Two of these hold a 0.34 kg battery in the back of a worn drive unit, so 2,000 are needed a year. Each must work by hand, without tools, and stay shut through stooping and walking. Datum: the pivot axis and the flat seat under the part.

- Pivot: a 4 mm shoulder screw, 5 mm from seat to head. A spring stack, 8 mm across and 2 mm high, sits under the head and presses with 30 N.
- The battery's end wall is 8 mm from the axis. Its ledge is level with the seat once home, but 0.6 mm proud before, held up by foam with about 10 N per latch.
- A quarter turn between shut and open.
- The seat has a stop pin, 3 mm wide and 1.4 high, at radius 10.5 and 135 degrees, and two pips, 2 mm wide and 0.3 high, at radius 5.5 and 45 and 225 degrees. Angles run counter-clockwise from the battery's direction, as the wearer's back sees them.
- The seat's well is 32 mm in diameter. Stay under 10 mm high; the wearer's back is beyond.
- Rain, sweat and dust.

A round button with one flat does the job in a single piece. It is 30 mm across, so when shut it reaches 7 mm over the battery's ledge. The flat lies 7 mm from the axis and, turned toward the battery, clears its wall by 1 mm.

Screw and springs leave 3 mm for the thickness. Under the leading edge a ramp rises 1.5 mm over 5 mm. It catches the ledge while that is still 0.6 mm proud and draws the battery down against the foam. The ramp's cut runs inward to a radius of 7.5 mm round the axis, which clears the battery's end wall by 0.5 mm and leaves 0.9 mm beside the dimples. A straight cut that starts 6.5 mm to the side of the axis would leave a full-depth corner on the flat, 9.5 mm from the axis. About 12 degrees into the turn this corner would strike the end wall; the pips lift the button by 0.3 mm, so it would still be 0.3 mm too low to pass over the ledge.

The underside also carries the end stops: an arc groove, 3.4 mm wide and 1.6 deep, whose ends meet the pin. Four dimples drop on the pips at both ends of the turn, so the hand feels open and shut.

Two ribs, 3 mm high, give fingers a grip and stay well below the wearer's back. Acetal slides on seat and ledge without grease. Everything draws straight out of a two-part mould, so these details cost nothing per piece.

CAD program (CadQuery, mm):

```python
"""Battery latch. A quarter-turn button with a flat that frees the battery; its z points to the wearer.
Underneath it has a ramp that draws the battery home, a groove whose ends meet the base's stop pin, and dimples that drop on the base's pips, open and shut."""

import math
import cadquery as cq

ROOT = 0.6  # the radius at the foot of bosses and ribs
LATCH_D = 30
LATCH_T = 3
LATCH_FLAT = 7
LATCH_TURN = 90
LATCH_RAMP, STOP_PIN, STOP_AT = (5, 1.5, 7.5), (3, 1.4), (10.5, 135)  # length, rise and inner radius; diameter and height; radius and angle
DETENT, DETENT_AT = (2, 0.3, 60), (5.5, 45)  # a pip's diameter, height and flank; radius and angle


def sin(angle):
    return math.sin(math.radians(angle))


def cos(angle):
    return math.cos(math.radians(angle))


def tan(angle):
    return math.tan(math.radians(angle))


def polar(radius, angle):
    return radius * cos(angle), radius * sin(angle)


def pip(play=0.0):
    """A detent's pip on the latch's seat, or its dimple in the latch."""
    radius, height = DETENT[0] / 2 + 2 * play, DETENT[1] + play
    return cq.Solid.makeCone(radius, radius - height * tan(DETENT[2]), height)


draw = LATCH_T * tan(2)
latch = (
    cq.Workplane("XZ")
    .polyline([(0, 0), (LATCH_D / 2 - draw, 0), (LATCH_D / 2, LATCH_T), (0, LATCH_T)])
    .close()
    .revolve(360, (0, 0), (0, 1))
)
flat = (
    cq.Workplane("YZ")
    .polyline([(-LATCH_FLAT, LATCH_T), (-LATCH_FLAT + draw, 0), (-LATCH_D, 0), (-LATCH_D, LATCH_T)])
    .close()
    .extrude(LATCH_D, both=True)
)
latch = latch.cut(flat)

# finger ribs
rib_outlines = cq.Sketch().push([(-10, 0), (10, 0)]).rect(7, 2).reset().vertices().fillet(0.8)
ribs = cq.Workplane("XY").workplane(offset=LATCH_T).placeSketch(rib_outlines).extrude(3, taper=2)
latch = (
    latch.union(ribs)
    .edges(cq.selectors.BoxSelector((-14, -1.5, LATCH_T - 0.1), (14, 1.5, LATCH_T + 0.1), boundingbox=True))
    .fillet(ROOT)
)

ramp = (
    cq.Workplane("YZ")
    .polyline([
        (-LATCH_FLAT - 1, 0),
        (LATCH_RAMP[0] - LATCH_FLAT, 0),
        (-LATCH_FLAT, LATCH_RAMP[1]),
        (-LATCH_FLAT - 1, LATCH_RAMP[1]),
    ])
    .close()
    .extrude(LATCH_D)
    .cut(cq.Workplane("XY").circle(LATCH_RAMP[2]).extrude(2 * LATCH_T, both=True))  # what stays inside this radius passes the battery's end wall
)
latch = latch.cut(ramp)

inner, outer = (STOP_AT[0] + side * (STOP_PIN[0] + 0.4) / 2 for side in (-1, 1))
first, middle, last = (STOP_AT[1] - turn for turn in (1, LATCH_TURN / 2, LATCH_TURN - 1))
groove = (
    cq.Workplane("XY")
    .moveTo(*polar(outer, first))
    .threePointArc(polar(outer, middle), polar(outer, last))
    .tangentArcPoint(polar(inner, last), relative=False)
    .threePointArc(polar(inner, middle), polar(inner, first))
    .tangentArcPoint(polar(outer, first), relative=False)
    .close()
    .extrude(STOP_PIN[1] + 0.2)
)
latch = latch.cut(groove)

dimple = pip(0.05)
dimples = (
    cq.Workplane("XY")
    .polarArray(DETENT_AT[0], DETENT_AT[1], 360, 4)
    .eachpoint(lambda loc: dimple.moved(loc))
)
latch = latch.cut(dimples)
latch = latch.cut(cq.Workplane("XY").circle(2.1).extrude(2 * LATCH_T, both=True))

result = latch
```
